In a leg exoskeleton the left thigh's frame is a box, open toward the other leg. This piece closes it once the motors are in.

Positions are forward and up from the knee axis; depths are from the plane between the legs.

- The frame's edge lies at 17 mm. A plastic cover lies on this piece at 14 mm.
- M3 threads in the frame: (31, 175), (54, 177), (−16.7, 172), (2, 86).
- The cover needs M3 threads at (11.5, 69) and (1, 172).
- The knee motor, 42 mm in diameter, comes to 14.5 mm. Its axis leans 22° forward through the knee, and it fills 60 to 138 mm along that line. Its flange, 43 mm square, comes to 14 mm and fills the first 3 mm; the screw heads on it reach 65.2 mm.
- The hip carriage begins 187 mm up.
- The cuff can twist the thigh with 48 N m.
- It is fitted last, from between the legs, and comes off for service.
- 20 a year.

An open box twists easily, and closing it is this plate's whole purpose. The frame and the cover leave exactly 3 mm, so it is a flat 3 mm sheet of 7075-T6, laser-cut, then countersunk and tapped.

The knee motor stands at 14.5 mm and would run into a full plate by 2.5 mm. The outline therefore covers the upper thigh and the hip motor, and then runs down as a tapering strip over the rear flank of the knee motor. The strip's front edge keeps 11 mm behind the motor's axis, where the round body has fallen away to 17.6 mm, so 0.6 mm is left between them. That strip reaches the lower frame screw and the lower cover screw. The twist is resisted best in the closed upper part; the lower part relies on the frame.

The four M3 heads are sunk flush so that the cover lies flat. The two cover screws thread straight into the sheet, where 3 mm gives six turns of M3.

The model, in FreeCAD:

```python
"""Left thigh plate. x is forward and y up from the knee axis; it is the right plate mirrored, so its depths run along -z."""

from math import cos, radians, sin, tan

import FreeCAD as App
import Part
from FreeCAD import Vector

THIGH = 330
INNER = 14
CLEAR = {2: 2.2, 3: 3.4, 4: 4.5, 5: 5.5, 6: 6.6}
SUNK_HEAD = 2.24
HIP_FACE = 142
HIP_MOTOR_TILT = 1.5
LEG_MOTOR = dict(head=(42, 50), rear=[(42, 28), (28, 15)])
MOTOR_FLANGE_T = 3
KNEE_MOTOR_TILT = -22
NECK_FACE = 60
THIGH_COVER_SCREWS = [(11.5, 69), (1, 172)]
FRAME_SKIN = 3
THIGH_FRONT = [(66.1, 51, 4), (72.6, 77, 30), (75.5, 120, 150), (72, 158, 80)]
THIGH_REAR = [(-17, 147, 100), (-13, 104, 60)]
THIGH_PLATE_SCREWS = [(31, 175), (54, 177), (-16.7, 172), (2, 86)]


def moved(points, angle=0, to=(0, 0)):
    c, s = cos(radians(angle)), sin(radians(angle))
    return [(to[0] + x * c - y * s, to[1] + x * s + y * c, *rest) for x, y, *rest in points]


def at_knee(*points):
    return moved(points, KNEE_MOTOR_TILT)


def at_hip(*points):
    return moved(points, HIP_MOTOR_TILT, (0, THIGH))


def outline(points):
    """A face through corners (x, y) or (x, y, radius)."""
    corners, edges = [], []
    for before, here, after in zip(points[-1:] + points[:-1], points, points[1:] + points[:1]):
        p = Vector(here[0], here[1], 0)
        if len(here) == 2:
            corners.append([p])
            continue
        a = (Vector(before[0], before[1], 0) - p).normalize()
        b = (Vector(after[0], after[1], 0) - p).normalize()
        half, r = a.getAngle(b) / 2, here[2]
        corners.append([p + a * (r / tan(half)), p + (a + b).normalize() * (r / sin(half) - r), p + b * (r / tan(half))])
    for corner, following in zip(corners, corners[1:] + corners[:1]):
        if len(corner) == 3:
            edges.append(Part.Arc(*corner).toShape())
        edges.append(Part.LineSegment(corner[-1], following[0]).toShape())
    return Part.Face(Part.Wire(edges))


def slab(face, z0, z1):
    return face.translated(Vector(0, 0, z0)).extrude(Vector(0, 0, z1 - z0))


def holes(points, d, z0=-200, z1=200):
    return [Part.makeCylinder(d / 2, z1 - z0, Vector(x, y, z0)) for x, y in points]


def countersinks(points, d, z, way=1):
    """90 degree cones, d across at z, in a face that looks along way."""
    depth = d / 2 - 1
    return [Part.makeCone(d / 2, d / 2 - depth, depth, Vector(x, y, z), Vector(0, 0, -way)) for x, y in points]


def thigh_top():
    return [*at_hip((58, -HIP_FACE), (-27, -HIP_FACE)), *THIGH_REAR]


def thigh_plate_outline():
    """It closes the frame over the hip motor, and leaves the knee motor free."""
    start, end = NECK_FACE + MOTOR_FLANGE_T + 2.6, NECK_FACE + LEG_MOTOR["head"][1] + LEG_MOTOR["rear"][0][1] + 3
    return outline([(73.8, 138, 2), THIGH_FRONT[-1], *thigh_top(), (-3, 79, 10), *at_knee((-23, start, 2), (-11, start, 2), (-11, end, 4.5))])


def make_right_thigh_plate():
    plate = slab(thigh_plate_outline(), INNER, INNER + FRAME_SKIN)
    plate = plate.cut(holes(THIGH_PLATE_SCREWS, CLEAR[3]))
    plate = plate.cut(countersinks(THIGH_PLATE_SCREWS, 3 * SUNK_HEAD, INNER, -1))
    return plate.cut(holes(THIGH_COVER_SCREWS, 3))


piece = make_right_thigh_plate()

result = piece.mirror(Vector(0, 0, 0), Vector(0, 0, 1))
Part.show(result)
```
